This is the top of a pool robot's sealed battery box, which also carries the pump motor. Datum: pump axis and sealing face, mm, z up.

- Tub mouth 218×139.5, R12, centred at y 27.75; gasket 2.3–5.3 outside it. M4 inserts: x ±32, ±96 at y −53, 108.5; x ±120 at y −24.25, 27.75, 79.75.
- Motor Ø60, top z 51.6, with a 3 mm heat pad above; boss Ø22; ears at x ±37, top z 42.1. Shaft Ø8 through two 8×16×5 lip seals.
- Impeller Ø71, blades from z 83; its shroud screws on at x ±38, y ±24, z 81.6.
- Circuit board screws: x ±61, y 47 and 87, z 12.6.
- Seven M12 fittings: x ±93 at y −25, 2, 29; x −93 at y 68.
- 3 m of water; flame-retardant. No 12 mm finger may reach the impeller from the side.
- 30,000 a year.

At 3 m the water presses this lid onto its gasket with 0.03 × 228.6 × 150.1, about 1030 N, taken to the gasket's outer edge, so stiffness matters more than screw force. I choose glass-filled, flame-retardant PBT, injection moulded with 4 mm walls, and five ribs on the flat roof behind the pump.

Only the motor needs height. The roof lies 20.6 mm above the sealing face on the inside, and a tower of 85 × 66 mm rises to 54.6 mm, which leaves the 3 mm for the heat pad. A ring under the tower's roof centres the motor's boss on the seals. Their seat, 10.7 mm deep, takes both in tandem.

Twenty vanes stand round the intake between radii 25 and 35 mm. Their gaps stay under 9 mm, so the finger stops there while water passes. They end 3 mm below the shroud. Four posts between the vanes and the tower's edge carry the shroud's screws.

The model, in build123d:

```python
"""Box lid. The pump's axis stands at x = 0, y = 97, and the sealing face lies at z = 120.4."""

import math
from build123d import *

DRAFT = 0.7
SIDES = (1, -1)
PUMP_Y = 97
BOX_Y = 124.75
BOX = (218, 139.5)
BOX_R = 12
BOX_WALL = 4
FLANGE_Z = 118
FLANGE = 16
GASKET_GAP = 2.4
BOX_LID_Z, TOWER, TOWER_Z = 141, (85, 66), 175
FLANGE_SCREWS = tuple((x, BOX_Y + s * (BOX[1] / 2 + 11)) for s in SIDES for x in (-96, -32, 32, 96)) + tuple((s * (BOX[0] / 2 + 11), BOX_Y + y) for s in SIDES for y in (-52, 0, 52))
SEAL_SEAT = 10.7
PUMP_EAR_X = 37
PUMP_EAR_Z = 162.5
GUARD_VANES, GUARD_VANE_R, GUARD_VANE_TOP = 20, (25, 35), 199
SHROUD_Z = 202
SHROUD_SCREWS = tuple((a * 38, PUMP_Y + b * 24) for a in SIDES for b in SIDES)
SOCKETS = {"left sensor": (93, 72, -55), "side sensor": (93, 99, -45), "charge": (93, 126, 60),
           "right sensor": (-93, 72, 235), "panel": (-93, 99, 225), "water": (-93, 126, 215)}
VALVE_AT = (-93, 165)
LID_HOLES = (*((x, y) for x, y, _ in SOCKETS.values()), VALVE_AT)
BOARD_Y = 164
BOARD_Z = 133
BOARD_HOLES = tuple((a * 61, b * 20) for a in SIDES for b in SIDES)
PILOT = {2.2: 1.75, 2.9: 2.3, 3.5: 2.8, 4.2: 3.35}


def slope(degrees):
    return math.tan(math.radians(degrees))


def oblong(length, width, r=0, x=0, y=0):
    return tuple((x + a * length / 2, y + b * width / 2, r) for a, b in ((1, 1), (-1, 1), (-1, -1), (1, -1)))


def turns(corners):
    """Each corner with its radius and the directions into and out of it."""
    points = [Vector(c[0], c[1]) for c in corners]
    for k, p in enumerate(points):
        yield p, corners[k][2] if len(corners[k]) > 2 else 0, (p - points[k - 1]).normalized(), (points[(k + 1) % len(points)] - p).normalized()


def grown(corners, by):
    """The same outline, moved outward."""
    sense = math.copysign(1, sum(a[0] * b[1] - a[1] * b[0] for a, b in zip(corners, (*corners[1:], corners[0]))))
    out = []
    for p, r, u, v in turns(corners):
        q = p + (u + v).cross(Vector(0, 0, sense)) * (by / (1 + u.dot(v)))
        out.append((q.X, q.Y, max(r + by * sense * math.copysign(1, u.cross(v).Z), 0.3) if r else 0))
    return tuple(out)


def outline(corners, z=0):
    """A closed wire through corners (x, y) or (x, y, radius)."""
    ends, edges, up = [], [], Vector(0, 0, z)
    for p, r, u, v in turns(corners):
        back = r * math.tan(math.acos(max(-1, min(1, u.dot(v)))) / 2)
        ends.append((p - u * back + up, p + v * back + up, u))
    for (a, b, u), (c, _, _) in zip(ends, ends[1:] + ends[:1]):
        if (b - a).length > 1e-6:
            edges.append(Edge.make_tangent_arc(a, u, b))
        edges.append(Edge.make_line(b, c))
    return Wire(edges)


def prism(corners, z0, z1, draft=DRAFT):
    """The outline at z0, narrowing toward z1."""
    if not draft:
        return Solid.extrude(Face(outline(corners, z0)), (0, 0, z1 - z0))
    return Solid.make_loft([outline(corners, z0), outline(grown(corners, -abs(z1 - z0) * slope(draft)), z1)], ruled=True)


def peg(x, y, z0, z1, d, draft=DRAFT):
    """A boss or a core pin, d across at z0, narrowing toward z1."""
    height, base = abs(z1 - z0), Plane((x, y, z0), (1, 0, 0), (0, 0, z1 - z0))
    return Solid.make_cone(d / 2, d / 2 - height * slope(draft), height, base) if draft else Solid.make_cylinder(d / 2, height, base)


def pilot(x, y, z0, z1, screw):
    """The cored hole of a tapping screw, with a lead-in at z0."""
    return peg(x, y, z0, z1, PILOT[screw] + 0.1, 0.55) + peg(x, y, z0, z0 + math.copysign(0.6, z1 - z0), PILOT[screw] + 1, 45)


def turned(profile, angle=360):
    return Solid.revolve(Face(Plane.XZ * outline(profile)), angle, Axis.Z)


def ring_of(shape, count, start=0):
    return [Rot(0, 0, start + 360 * k / count) * shape for k in range(count)]


def box_outline(grow=0):
    """The box's mouth, or that much outside it."""
    return grown(oblong(*BOX, BOX_R, 0, BOX_Y), grow)


def seal_seat(start, bore, shoulder):
    """A shaft's way out, and beyond the shoulder the seat of two lip seals in tandem."""
    mouth = shoulder + SEAL_SEAT
    return turned(((0, start), (bore / 2, start), (bore / 2, shoulder), (7.91, shoulder), (8.01, mouth - 0.6), (8.5, mouth), (0, mouth)))


def lid_room(depth=0):
    land = FLANGE_Z + GASKET_GAP
    return prism(box_outline(depth), land, BOX_LID_Z + depth) + prism(grown(oblong(*TOWER, 11, 0, PUMP_Y), depth), BOX_LID_Z, TOWER_Z + depth)


land, wall = FLANGE_Z + GASKET_GAP, BOX_WALL
roof = TOWER_Z + wall
with BuildPart() as lid:
    add(lid_room(wall))
    add(prism(box_outline(FLANGE), land, land + wall))
    add(peg(0, PUMP_Y, roof, roof + SEAL_SEAT, 22))
    # Vanes 8.6 apart fence the pump's intake, so that no finger reaches the impeller from the side
    vane = prism(oblong(GUARD_VANE_R[1] - GUARD_VANE_R[0], 2.6, 1, sum(GUARD_VANE_R) / 2), roof, GUARD_VANE_TOP)
    add([Pos(0, PUMP_Y) * copy for copy in ring_of(vane, GUARD_VANES, 180 / GUARD_VANES)])
    add([peg(x, y, roof, SHROUD_Z, 8) - pilot(x, y, SHROUD_Z, roof, 3.5) for x, y in SHROUD_SCREWS])
    add([prism(oblong(2.2, 56, 0, x, BOARD_Y + 1), BOX_LID_Z + wall, BOX_LID_Z + wall + 6) for x in (-80, -40, 0, 40, 80)])
    add(lid_room(), mode=Mode.SUBTRACT)
    add([peg(s * PUMP_EAR_X, PUMP_Y, TOWER_Z, PUMP_EAR_Z, 7.6) - pilot(s * PUMP_EAR_X, PUMP_Y, PUMP_EAR_Z, TOWER_Z, 3.5) for s in SIDES])
    add([peg(x, BOARD_Y + y, BOX_LID_Z, BOARD_Z, 6.2) for x, y in BOARD_HOLES])
    add([pilot(x, BOARD_Y + y, BOARD_Z, BOX_LID_Z + 1, 2.9) for x, y in BOARD_HOLES], mode=Mode.SUBTRACT)
    # A ring centres the pump motor's boss on the seal
    add(Pos(0, PUMP_Y, TOWER_Z) * turned(((11.1, 0), (11.13, -2.2), (11.6, -2.7), (13, -2.7), (13.1, 0))))
    add(Pos(0, PUMP_Y) * seal_seat(TOWER_Z, 9.2, roof), mode=Mode.SUBTRACT)
    add([peg(x, y, land, land + wall, 4.4, 0) for x, y in FLANGE_SCREWS] + [peg(x, y, BOX_LID_Z, BOX_LID_Z + wall, 12.3) for x, y in LID_HOLES], mode=Mode.SUBTRACT)

result = lid.part
```
